We need 980 a year, 49 to a stack, of the plate that parts two electrolyser cells and passes 100 A. Cost matters. Millimetres from its centre, x right, z up, seen from the front:

- A plastic frame, 200 × 360, window 160 × 190, bears on each face. Its rubber bead runs at x ±94.5 and z ±117, looping to z ±134 near the middle.
- Nickel spacers are fixed in the window, the anode's always in front, the cathode's behind.
- Manifolds at (±65, ±153): an O-ring 28 × 2 seals frame to frame through the plate, in facing grooves 0.45 deep, 33 outside, squeezed 20 to 30%. No lye may reach the plate there.
- Alignment bars, 8 diameter: (±65, −125), (−65, 125), (82, 125).
- Keep 2.5 from M10 rods at x ±109.

The controller reads each plate's voltage above the pack. The lye: 30% potassium hydroxide, 60 °C.

Current crosses this plate straight through its thickness, so a thin sheet will do. The O-rings set the gauge: two grooves of 0.45 mm and a 0.6 mm sheet leave 1.5 mm for a 2 mm cord, a squeeze of 25%.

I chose 316L. The 49 sheets weigh about 49 × 0.33 = 16 kg, and nickel costs several times as much. The spacers can be spot welded to it. It is laser-cut, which needs no tool, and deburred.

Its front face gets 0.025 mm of nickel, plated after cutting, over a nickel strike that makes it hold on stainless steel. Bare steel will not do there: that face stands at the anode's potential, where the hot lye dissolves chromium out of stainless steel as poisonous chromate. With the nickel, the O-rings have 1.525 mm and are still squeezed 24%. The 49 coats take about 49 × 0.015 = 0.7 kg of nickel, and lengthen the stack by 49 × 0.025 = 1.2 mm, which the nuts on its rods take up.

The manifold holes are 33 mm, so each O-ring, 32 mm outside, lies within the hole and shuts its edge off from the lye. Otherwise the manifold's lye would touch every plate and carry stray current between them.

The outline follows the frames and leaves 4 mm to the rods. The odd bar hole at x = 82 lets the plate go on only one way. A 10 × 13 mm tab on top takes the voltage lead.

The model, in CadQuery:

```python
"""Bipolar plate. Parts two cells and carries the current between them. Cell voltages are measured on its tab.

Drawn lying down, front face up: the brief's z, and every Z in the names below, runs along y here.
"""

import cadquery as cq

PORT_X, PORT_Z = 65, 153
ALIGN_X, ALIGN_Z, ALIGN_D = 65, 125, 8.5
KEY_BAR_X = 82  # the upper right bar stands off the pattern: no frame goes on upside down, and a plate only one way
PACK_W, PACK_H, PACK_R = 200, 360, 4
BIPOLAR_T = 0.6  # of the sheet; the 0.025 of nickel plated on its front face, the upper one here, is not drawn
RING_BORE = 28
RING_CORD = 2
RING_GROOVE_W = 3
RING_D = RING_BORE + RING_CORD
RING_SEAT_D = RING_D + RING_GROOVE_W
SENSE_X, SENSE_W, SENSE_H, SENSE_R = -72, 10, 13, 2
INLETS = [(-PORT_X, -PORT_Z), (PORT_X, -PORT_Z)]  # catholyte, anolyte
OUTLETS = [(-PORT_X, PORT_Z), (PORT_X, PORT_Z)]  # hydrogen, oxygen
MANIFOLDS = INLETS + OUTLETS
ALIGNERS = [(-ALIGN_X, -ALIGN_Z), (-ALIGN_X, ALIGN_Z), (ALIGN_X, -ALIGN_Z), (KEY_BAR_X, ALIGN_Z)]


def layer_outline(hole_d, holes=MANIFOLDS, bar_hole=ALIGN_D, bars=ALIGNERS):
    """What all layers of the pack share: outline, manifold holes and holes for the alignment bars."""
    return (
        cq.Sketch()
        .rect(PACK_W, PACK_H)
        .vertices()
        .fillet(PACK_R)
        .reset()
        .push(holes)
        .circle(hole_d / 2, mode="s")
        .reset()
        .push(bars)
        .circle(bar_hole / 2, mode="s")
        .reset()
    )


def top_tab(x, width, height, radius):
    """A small tab on the upper edge of a layer."""
    return (
        cq.Sketch()
        .push([(x, PACK_H / 2 + height / 2)])
        .rect(width, height)
        .reset()
        .vertices(">Y")
        .fillet(radius)
        .reset()
    )


outline = layer_outline(RING_SEAT_D)
tab = top_tab(SENSE_X, SENSE_W, SENSE_H, SENSE_R)
plate = (
    cq.Workplane("XY")
    .placeSketch(outline)
    .extrude(BIPOLAR_T)
    .union(cq.Workplane("XY").placeSketch(tab).extrude(BIPOLAR_T))
)

result = plate
```
